The lower arm links a robot's shoulder to its elbow, and the cable harness runs up inside it. Datum: shoulder axis, along y; x backward, z up.

- Shoulder reducer: face at y 100, 300 mm across, twelve M16 on a 240 circle, in three groups of four centred 60°, 180° and 300° from +x, with the holes of a group 16° apart.
- Elbow axis: z 1,280. Reducer face at y 228, 240 across, twelve M16 on 190, grouped likewise but 20° apart. Its body, 350 mm across, begins at y 125. Both reducers come from the −y side.
- Balancing cylinder: its eye, 46 mm wide, sits on a 30 mm pin at x 216, y 220, z −42, and pulls with up to 32 kN.

The arm leans 85° forward and 65° back. Leaning back, it passes the cylinder, so between z 300 and 900 keep within 130 mm behind the line of the axes. Bending reaches 13.4 kN m. A harness clamp halfway up must be reachable by hand. Make 200 a year; they work in coolant mist.

A hollow beam gives stiffness and a cable duct in one, so this is a cored sand casting in ductile iron.

The beam is 300 mm deep and 180 wide, with 12 mm walls and chamfered corners. At 13.4 kN m it sees about 17 MPa, so the section is there for stiffness. It reaches 235 mm ahead of the axes but only 65 behind for most of its length, which keeps it clear of the cylinder when the arm leans back.

Each reducer bolts to a 25 mm floor. Opposite lie round mouths of 280 and 228 mm, wide enough to reach all the M16 heads from outside. A 120 × 200 mm opening leads to the harness clamp.

Two lugs, 30 mm thick and 50 apart, straddle the cylinder's eye. Each takes 16 kN, or 18 MPa on the pin. The seats have 3 mm of stock.

The slot between the lugs cuts deeper than the hub's 12 mm wall. If the core were held back only round the pin, the slot would break through into the cable duct, above and below the pin: two openings 50 mm wide, about 50 and 70 long, which would let coolant in. So the core is cut back there, over its whole depth, and leaves 12 mm of iron behind the slot.

The model, in build123d:

```python
"""Lower arm."""

import math
from collections import namedtuple
from build123d import *

X, Y, Z = Vector(1, 0, 0), Vector(0, 1, 0), Vector(0, 0, 1)
O = Vector(0, 0, 0)
CUT = Mode.SUBTRACT
STOCK = 3  # machining stock on castings
LEAD_IN = 0.6
PITCH = {3: 0.5, 4: 0.7, 5: 0.8, 6: 1, 8: 1.25, 10: 1.5, 12: 1.75, 16: 2, 20: 2.5, 22: 1, 24: 3, 25: 1.5, 30: 2, 36: 2}
CLEAR = {3: 3.4, 4: 4.5, 5: 5.5, 6: 6.6, 8: 9, 10: 11, 12: 13.5, 16: 17.5, 20: 22, 24: 26}
SHOULDER = Vector(-320, 0, 780)
LOWER_ARM = 1280
RV2_Y = -30
RV3_Y = 125
ARM_Y, ARM_X, ARM_WALL = (155, 335), (-235, 65), 12
HUB_R, ELBOW_R = 195, 170
BALANCER_Y, TRUNNION, CRANK_R = 220, Vector(370, 220, 645), 220
BALANCER_WAY = Vector(SHOULDER.X - TRUNNION.X, 0, SHOULDER.Z - TRUNNION.Z).normalized()
EYE_AT, EYE_W, LUG_T = Y * BALANCER_Y - BALANCER_WAY * CRANK_R, 46, 30
Motor = namedtuple("Motor", "name side length box pilot pcd bolt flange shaft bore rated peak kg")
LARGE = Motor("Large motor", 174, 271, 140, 114.3, 200, 10, 20, 35, 22, 32, 90, 25)
Reducer = namedtuple("Reducer", "name flange_d flange_t body_d spigot body_top out_d top case_pcd case_n case_m out_pcd out_n out_m pins spur gap motor kg")
RV2 = Reducer("Axis 2 reducer", 430, 50, 360, 20, 112, 300, 130, 396, 20, 12, 240, 4, 16, 52, 5, 60, LARGE, 95)
RV3 = Reducer("Axis 3 reducer", 350, 40, 290, 17, 88, 240, 103, 320, 16, 12, 190, 4, 16, 52, 4, 46, LARGE, 56)
BEARINGS = {"32934": (170, 230, 38), "32928": (140, 190, 32), "61828": (140, 175, 18), "6016": (80, 125, 22), "NJ204": (20, 47, 14), "NJ202": (15, 35, 11), "BS2-2206": (30, 62, 25)}
CLAMP_PITCH = 48
Seat = namedtuple("Seat", "at up d depth fit inner tool", defaults=(False, 0, 20))  # a round face or bore, from its floor
Flat = namedtuple("Flat", "at up w l depth tool turned", defaults=(20, 0))  # a milled face; its corners have the cutter's radius
Holes = namedtuple("Holes", "points up d depth thread well ream pitch blind", defaults=(0, None, False, 0, False))  # well: a counterbore (d, height) above the mouth


def on(at, up):
    return Plane(Vector(at), x_dir=Y if abs(up.X) > 0.1 else X, z_dir=up)


def polar(r, degrees, z=0):
    return Vector(r * math.cos(math.radians(degrees)), r * math.sin(math.radians(degrees)), z)


def ring(at, up, pcd, angles):
    """Points of a bolt circle: at these angles, or so many, evenly spaced."""
    if isinstance(angles, int):
        angles = [(k + 0.5) * 360 / angles for k in range(angles)]
    return tuple(on(at, up).from_local_coords(polar(pcd / 2, a)) for a in angles)


def grid(at, up, us, vs=(0,)):
    return tuple(on(at, up).from_local_coords((u, v, 0)) for u in us for v in vs)


def both(size):
    return (-size / 2, size / 2)


def tapped(points, up, m, thread, through=False, pitch=None):
    pitch = pitch or PITCH[m]
    return Holes(tuple(points), up, m, thread + (0 if through else 3 * pitch), thread, pitch=pitch, blind=not through)


def sync_mark(at, up):
    """The marks of two links stand in line at their joint's zero, where its revolution counter is set"""
    return Holes((Vector(at),), up, 6, 4, blind=True)


def cleared(points, up, m, depth, well=None):
    return Holes(tuple(points), up, CLEAR[m], depth, 0, well)


def across(axis, level):
    """The sketch plane square to an axis: (y, z) across X, (x, z) across Y, (x, y) across Z."""
    return Plane.YZ.offset(level) if axis == X else Plane.XZ.offset(-level) if axis == Y else Plane.XY.offset(level)


def corners(points, r):
    """The circles that round the corners of an anticlockwise polygon; a hollow corner has a negative radius."""
    circles = []
    for before, here, after in zip([points[-1], *points], points, [*points[1:], points[0]]):
        p, radius = Vector(here[:2]), here[2] if len(here) > 2 else r
        a, b = (Vector(before[:2]) - p).normalized(), (Vector(after[:2]) - p).normalized()
        centre = p + (a + b).normalized() * (radius / math.sin(math.acos(a.dot(b)) / 2))
        circles.append((centre.X, centre.Y, math.copysign(radius, b.cross(a).Z)))
    return circles


def oblong(us, vs, r):
    return corners([(us[0], vs[0]), (us[1], vs[0]), (us[1], vs[1]), (us[0], vs[1])], r)


def inset(circles, by):
    return [(u, v, r - by) for u, v, r in circles]


def outline(plane, circles):
    """A sketch of tangents and arcs, anticlockwise round circles (u, v, radius)."""
    normals = []
    for (u0, v0, r0), (u1, v1, r1) in zip(circles, [*circles[1:], circles[0]]):
        normals.append(math.atan2(v1 - v0, u1 - u0) - math.acos((r0 - r1) / math.hypot(u1 - u0, v1 - v0)))
    spot = lambda c, a: (c[0] + c[2] * math.cos(a), c[1] + c[2] * math.sin(a))
    edges = []
    for k, c in enumerate(circles):
        a, b = normals[k - 1], normals[k]
        sweep = (b - a) % math.tau if c[2] > 0 else -((a - b) % math.tau)
        edges += [Edge.make_three_point_arc(spot(c, a), spot(c, a + sweep / 2), spot(c, b)), Edge.make_line(spot(c, b), spot(circles[(k + 1) % len(circles)], b))]
    with BuildSketch(plane) as sketch:
        make_face(edges)
    return sketch.sketch


def slab(axis, circles, a, b, edges=(0, 0), draft=0, bevel=0, mode=Mode.ADD):
    """Extrudes an outline from a to b, and rounds its edges there; with a bevel, they are chamfered first."""
    with BuildPart() as feature:
        extrude(outline(across(axis, a), circles), abs(b - a), dir=axis * math.copysign(1, b - a), taper=draft)
        level = lambda h: [e for e in feature.edges() if all(abs((e @ t).dot(axis) - h) < 0.01 for t in (0, 0.5, 1))]
        if bevel:
            chamfer(level(a) + level(b), bevel)
            fillet([e for h in (a, a + bevel, b - bevel, b) for e in level(h)], edges[0])
        else:
            for h, r in zip((a, b), edges):
                if r:
                    fillet(level(h), r)
    add(feature.part, mode=mode)


def boss(points, up, d, length, draft=0, mode=Mode.ADD):
    with BuildSketch(*[on(p, up) for p in ([points] if isinstance(points, Vector) else points)]) as sketch:
        Circle(d / 2)
    extrude(sketch.sketch, length, taper=draft, mode=mode)


def spun(at, up, profile, mode=Mode.ADD):
    """Revolves (radius, height) or (radius, height, fillet) about up."""
    out = on(at, up).x_dir
    with BuildSketch(Plane(Vector(at), x_dir=out, z_dir=out.cross(up))) as sketch:
        with BuildLine():
            Polyline(*[p[:2] for p in profile], close=True)
        make_face()
        for p in profile:
            if len(p) > 2:
                fillet(sketch.vertices().sort_by_distance((*p[:2], 0))[0], p[2])
    revolve(sketch.sketch, Axis(at, up), mode=mode)


def cutter(cut):
    """What one machining feature takes away, about its own origin."""
    with BuildPart() as room:
        if isinstance(cut, Flat):
            with BuildSketch():
                RectangleRounded(cut.w, cut.l, cut.tool / 2, cut.turned)
            extrude(amount=cut.depth)
        elif isinstance(cut, Seat):
            r, h = cut.d / 2, cut.depth
            mouth = [(r, h - LEAD_IN), (r + LEAD_IN, h)] if cut.fit else [(r, h)]
            spun(O, Z, [(cut.inner / 2, 0), (r, 0), *mouth, (cut.inner / 2, h)])
        else:
            r = cut.d / 2
            core = r - cut.pitch / 2
            run_out = [(core, -cut.thread), (r, -cut.thread)] if cut.thread else []
            tip = [(0, -cut.depth - 0.6 * core), (core, -cut.depth), *run_out] if cut.blind else [(0, -cut.depth), (r, -cut.depth)]
            mouth = [(r, 0), (cut.well[0] / 2, 0), (cut.well[0] / 2, cut.well[1]), (0, cut.well[1])] if cut.well else [(r, 0), (0, 0)]
            spun(O, Z, tip + mouth)
    return room.part


def machine(cuts):
    rooms = []
    for cut in cuts:
        room = cutter(cut)
        rooms += [on(p, cut.up).location * room for p in (cut.points if isinstance(cut, Holes) else [cut.at])]
    if rooms:
        add(rooms, mode=CUT)


def output_bolts(rv, at, up, turned=0):
    """Three groups of screws, over the carrier's posts."""
    step = round(math.degrees(4.2 * rv.out_m / rv.out_pcd))
    return ring(at, up, rv.out_pcd, [turned + post + step * (k - (rv.out_n - 1) / 2) for post in (60, 180, 300) for k in range(rv.out_n)])


Clamp = namedtuple("Clamp", "at up along bore way_out", defaults=((),))  # at: the middle of its foot; way_out: its moves into the open, if it lies deep


def clamp_holes(clamp, through=0):
    points = [clamp.at + clamp.along.cross(clamp.up) * s for s in both(CLAMP_PITCH)]
    return tapped(points, clamp.up, 6, through or 12, bool(through))


def clamp_pad(clamp, depth):
    with BuildSketch(Plane(clamp.at, x_dir=clamp.along, z_dir=-clamp.up)) as sketch:
        RectangleRounded(36, CLAMP_PITCH + 24, 8)
    extrude(sketch.sketch, depth)


PIN_PCD = 66
ELBOW = Z * LOWER_ARM
HUB_Y, ELBOW_Y = RV2_Y + RV2.top, RV3_Y + RV3.top
ARM_SIDE = [(0, 0, HUB_R), (ARM_X[1] + 420, 400, -420), (ARM_X[1] + 200, 1000, -200), (0, LOWER_ARM, ELBOW_R), (ARM_X[0] + 150, 1040, 150), (ARM_X[0] + 150, 215, 150)]
HUB_BOLTS = cleared(output_bolts(RV2, Y * (HUB_Y + 25), Y), Y, 16, 25)
ELBOW_BOLTS = cleared(output_bolts(RV3, ELBOW + Y * (ELBOW_Y + 25), Y), Y, 16, 25)
HUB_MOUTH = 280
ELBOW_MOUTH = 228
HATCH_X, HATCH_Z = sum(ARM_X) / 2, 520
ARM_CLAMP = Clamp(Vector(HATCH_X, ARM_Y[0] + 26, HATCH_Z), Y, Z, 27)
HUB_SCREWS = ring(Y * ARM_Y[1], Y, HUB_MOUTH + 20, 6)
ELBOW_SCREWS = ring(ELBOW + Y * ARM_Y[1], Y, ELBOW_MOUTH + 20, 6)
HATCH_SCREWS = grid((HATCH_X, ARM_Y[1], HATCH_Z), Y, both(150), both(180))
ARM_CENTRES = tuple(Holes(grid(at + Y * (y + 18), Y, both(60)), Y, 6, 13) for at, y in ((O, HUB_Y), (ELBOW, ELBOW_Y)))  # tooling holes
SIDE_BOSSES = tapped(grid((-122, ARM_Y[0] - 6, 590), -Y, (0,), both(160)), -Y, 12, ARM_WALL + 6, True)  # for the user's hose pack
FRONT_RIB_Y, RIB_Z = 235, (230, 1020)
FRONT_BOSS = tapped([Vector(ARM_X[0] - 6, FRONT_RIB_Y, 730)], -X, 16, ARM_WALL + 6, True)
LOWER_ARM_CUTS = (
    Seat(Y * (HUB_Y - 10), -Y, 2 * HUB_R + 10, STOCK + 1), Seat(Y * HUB_Y, -Y, RV2.out_d + 0.06, 10, True),
    Seat(ELBOW + Y * (ELBOW_Y - 10), -Y, RV3.body_d + 10, STOCK + 1), Seat(ELBOW + Y * ELBOW_Y, -Y, RV3.out_d + 0.06, 10, True),
    Seat(Y * (HUB_Y + 25), Y, HUB_MOUTH - 6, STOCK + 1, tool=63), Seat(ELBOW + Y * (ELBOW_Y + 25), Y, ELBOW_MOUTH - 6, STOCK + 1, tool=63),
    HUB_BOLTS, ELBOW_BOLTS,
    Seat(EYE_AT + Y * (EYE_W / 2 + 2 + LUG_T), Y, 92, 60),
    Holes((EYE_AT + Y * (EYE_W / 2 + 2 + LUG_T),), Y, BEARINGS["BS2-2206"][0], EYE_W + 4 + 2 * LUG_T, ream=True),
    tapped(ring(EYE_AT + Y * (EYE_W / 2 + 2 + LUG_T), Y, PIN_PCD, 3), Y, 8, 18),
    tapped(HUB_SCREWS + ELBOW_SCREWS + HATCH_SCREWS, Y, 6, ARM_WALL + 2), clamp_holes(ARM_CLAMP),
    sync_mark((7.4 - HUB_R, HUB_Y, 0), -X), sync_mark(ELBOW + Vector(ELBOW_R, ELBOW_Y, 0), X),
    SIDE_BOSSES, FRONT_BOSS, *ARM_CENTRES,
)
cuts = LOWER_ARM_CUTS

with BuildPart() as arm:
    slab(Y, ARM_SIDE, *ARM_Y, (14, 14), bevel=28)
    spun(O, Y, [(0, HUB_Y - 10 - STOCK), (HUB_R - 8, HUB_Y - 10 - STOCK), (HUB_R - 3, ARM_Y[0] + 40), (0, ARM_Y[0] + 40)])
    slab(X, corners([(100, 110), (170, 110), (170, 290), (100, 206)], 10), -140, 6, (8, 8))  # ramp from the hub to the beam
    lug = [(EYE_AT.X, EYE_AT.Z, 50), (130, 40, 20), (110, -100, 20)]
    slab(Y, lug, BALANCER_Y - EYE_W / 2 - 2 - LUG_T, BALANCER_Y + EYE_W / 2 + 2 + LUG_T + STOCK, (4, 4))
    slot = corners([(110, -150), (300, -150), (300, 80), (166, 80), (168, -36, 120)], 4)
    slab(Y, slot, BALANCER_Y - EYE_W / 2 - 2, BALANCER_Y + EYE_W / 2 + 2, mode=CUT)
    boss(SIDE_BOSSES.points, Y, 36, 10)
    boss(FRONT_BOSS.points, X, 70, 10)
    boss(grid((ARM_X[1] - 38, ARM_Y[0] - 5, 590), -Y, (0,), both(160)), Y, 30, 14)
    slab(X, [(FRONT_RIB_Y, z, 11) for z in RIB_Z], ARM_X[0] + 2, ARM_X[0] - 3, (0, 2))  # rib down the front
    slab(Y, [(4, z, 5) for z in (340, RIB_Z[1])], ARM_Y[0] + 2, ARM_Y[0] - 3, (0, 2))  # bead along the rear edge
    slab(Y, oblong((-78, -26), (330, 378), 10), ARM_Y[0] + 2, ARM_Y[0] - 5, (0, 3))  # pads above the hub and below the elbow
    slab(Y, [(-150, 1110, 17), (-104, 1082, 17)], ARM_Y[0] + 2, ARM_Y[0] - 8, (0, 3))
    spun(ELBOW, Y, [(0, 140), (192, 140), (184, ELBOW_Y - 10 - STOCK, 8), (0, ELBOW_Y - 10 - STOCK)], CUT)  # room for the axis 3 reducer
    with BuildPart(mode=CUT):  # the core; it spares the hubs' floors and the rims of their mouths
        slab(Y, inset(ARM_SIDE, ARM_WALL), ARM_Y[0] + ARM_WALL, ARM_Y[1] - ARM_WALL, (8, 8), bevel=21)
        slab(X, corners([(132, 100), (180, 100), (180, 268), (132, 212)], 8), -120, -14)
        boss(ELBOW + Y * 150, Y, 404, ELBOW_Y + 30 - 150, mode=CUT)
        boss(Vector(206, 150, -40), Y, 150, 200, mode=CUT)
        slab(Y, inset(slot, -ARM_WALL), 150, 350, mode=CUT)  # leaves a wall between the slot and the cable duct
    for at, y, rv, mouth in ((O, HUB_Y, RV2, HUB_MOUTH), (ELBOW, ELBOW_Y, RV3, ELBOW_MOUTH)):
        spun(at, Y, [(0, y + 18), (50, y + 18), (60, y + 25 + STOCK), (mouth / 2, y + 25 + STOCK, 2), (mouth / 2, 350), (0, 350)], CUT)
        spun(at, Y, [(0, y - 20), (rv.out_d / 2 - STOCK, y - 20), (rv.out_d / 2 - STOCK, y - STOCK), (rv.out_pcd / 2 - 22, y - STOCK), (rv.out_pcd / 2 - 30, y + 5), (0, y + 5)], CUT)
    slab(Y, oblong((HATCH_X - 60, HATCH_X + 60), (HATCH_Z - 100, HATCH_Z + 100), 40), ARM_Y[1] - ARM_WALL - 2, 350, mode=CUT)
    clamp_pad(ARM_CLAMP, 20)
    machine(cuts)

result = arm.part
```
